- One long key on top of a floor robot. Pressing its front or rear end works one of two switches.
- Datum: underside of the lid, at the middle of the key; up is positive.
- The lid is 2.3 mm thick. Its opening is a slot with round ends, 44.5 x 15.5 mm.
- Under the lid, the opening in the cover is 48.6 x 19.6 mm, from 0 down to −2.8.
- Switch plungers of 3.5 mm diameter stand 13 mm either side of the middle. Their tops are at −2.4 and travel 0.25 mm.
- The key goes in from above before the lid, and must not fall out afterwards.
- A finger must find it by touch. It shows beside a glossy black lid.
- Needed: 60,000 a year.

The key has to stay in without a fastener and still rock. I let the lid trap it. A 1.2 mm flange, 19 mm wide, lies under the 15.5 mm opening with 0.3 mm of play, so either end can dip alone.

The visible part is 44 x 15 mm, which leaves 0.25 mm all round. It stands 0.6 mm above the lid, with a chamfered edge, so that a finger finds it.

Two 3 mm pegs reach down to −2.4 and rest on the switches. No spring is needed, as the switches return the key. Solid pegs would be nearly twice as thick as the 1.6 mm top over them, and would leave sink marks in its gloss. So each peg has a 1.2 mm hole, 3.7 mm deep from its tip, which leaves it a 0.9 mm wall.

Gloss black ABS, injection moulded, matches the lid. The underside is hollowed to leave a 1.6 mm top and 1.5 mm walls. The flange is cut flat at both ends, at 23.2 mm from the middle. The gate sits on one flat, where its stub has room inside the cover's opening.

The part in build123d (millimetres):

```python
"""Button. The underside of the lid, from which the brief measures, is at z = 79; x runs forward along the key."""

from build123d import *

DRAFT = 0.6
LID_Z = 79
LID_TOP = 81.3
BUTTON = (44, 15)
KEY_PITCH = 26
KEY_BOARD_Z = 70
BUTTON_PLAY = 0.3
BOARD_T = 1.6
SIDES = (1, -1)  # front, rear


def rect(x0, x1, y0, y1, r=0):
    with BuildSketch() as sketch:
        with Locations(((x0 + x1) / 2, (y0 + y1) / 2)):
            RectangleRounded(abs(x1 - x0), abs(y1 - y0), r) if r else Rectangle(abs(x1 - x0), abs(y1 - y0))
    return sketch.sketch


def disc(at, d):
    with BuildSketch() as sketch:
        with Locations(at):
            Circle(d / 2)
    return sketch.sketch


def discs(points, d):
    return [disc(at, d) for at in points]


def oval(at, length, width, turn=0):
    with BuildSketch() as sketch:
        with Locations(at):
            SlotOverall(length, width, rotation=turn)
    return sketch.sketch


AXES = {"z": (Plane.XY, 1), "x": (Plane.YZ, 1), "y": (Plane.XZ, -1)}


def prism(sketches, a, b, along="z", draft=DRAFT):
    plane, way = AXES[along]
    a, b, solids = way * a, way * b, []
    for sketch in sketches if isinstance(sketches, list) else [sketches]:
        for face in sketch.faces():
            solid = Solid.extrude(Pos(0, 0, a) * face, (0, 0, b - a))
            if draft and abs(b - a) > 3:
                sides = [f for f in solid.faces() if abs(f.normal_at().Z) < 0.5]
                solid = solid.draft(sides, Plane((0, 0, a), z_dir=(0, 0, b - a)), draft)
            solids.append(plane.location * solid)
    return solids


def join(*solids):
    add(list(solids))


def cut(*solids):
    add(list(solids), mode=Mode.SUBTRACT)


def pad(sketches, a, b, along="z", draft=DRAFT):
    join(*prism(sketches, a, b, along, draft))


def pocket(sketches, a, b, along="z", draft=DRAFT):
    cut(*prism(sketches, a, b, along, draft))


(length, width), flange = BUTTON, LID_Z - BUTTON_PLAY
with BuildPart() as button:
    pad(oval((0, 0), length + 4, width + 4) & rect(-length / 2 - 1.2, length / 2 + 1.2, -width, width), flange - 1.2, flange)  # a flat at each end leaves the gate's vestige room
    pad(oval((0, 0), length, width), flange, LID_TOP + 0.6)
    chamfer(button.edges().group_by(Axis.Z)[-1], 0.6)
    pocket(oval((0, 0), length - 3, width - 3), flange - 1.2, LID_TOP - 1)
    pad(discs([(side * KEY_PITCH / 2, 0) for side in SIDES], 3), LID_TOP - 1, KEY_BOARD_Z + BOARD_T + 5)  # plungers
    pocket(discs([(side * KEY_PITCH / 2, 0) for side in SIDES], 1.2), KEY_BOARD_Z + BOARD_T + 5, LID_TOP - 1)  # cored, so that the gloss above them doesn't sink

result = button.part
```
